On a vertical drive sleeve, this ring fills the 4 mm between a ball bearing below and a gear above, and turns with them at up to 502 rpm. The sleeve is 65 mm across at the ring and steps out to 75 mm at the gear's lower face, where the gear has a 75 mm bore with 0.5 mm lead-in and a 94 mm outside. The bearing's inner ring is 76 mm across its face, while its stationary outer ring lies level with it; the gear weighs about 11 kg, oil and grease are present, and the yearly need is 60.

The ring has to touch the bearing only on its inner ring, yet reach outside the gear's 75 mm bore. One plain diameter can't do both, so it is stepped.

The lower 1 mm is 75 mm across and stands within the 76 mm inner ring. The upper 3 mm widens to 84 mm, which reaches 4 mm beyond the gear's lead-in and stays 1 mm above the stationary outer ring. The same upper face meets the sleeve's shoulder.

The 65.1 mm bore slides over the bearing's seat. With only the gear's weight, some 110 N, to carry, plain C45 is strong enough without hardening. The ring is turned from tube, parted off and faced to its 4 mm length.

The part in CadQuery (millimetres):

```python
"""Sleeve spacer."""

import cadquery as cq

SLEEVE_BEARING = (65, 100, 18)
BOSS_TOP = 386
BULL_Z = 390
BULL_BORE = 75
SLEEVE_COLLAR = (84, 6)


def stepped_spacer(inside, hub, flange, thickness, length, edge=0.3):
    """Its hub stands on a bearing's inner ring, and its flange carries a gear."""
    return (
        cq.Workplane("XY")
        .circle(hub / 2)
        .extrude(length - thickness)
        .faces(">Z")
        .workplane()
        .circle(flange / 2)
        .extrude(thickness)
        .edges(cq.selectors.RadiusNthSelector(-1))
        .chamfer(edge)
        .faces(">Z")
        .workplane()
        .hole(inside + 0.1)
        .faces("<Z")
        .edges()
        .chamfer(edge)
        .faces(">Z")
        .edges(cq.selectors.RadiusNthSelector(0))
        .chamfer(edge)
    )


length = BULL_Z - BOSS_TOP

result = stepped_spacer(SLEEVE_BEARING[0], BULL_BORE, SLEEVE_COLLAR[0], length - 1, length)
```
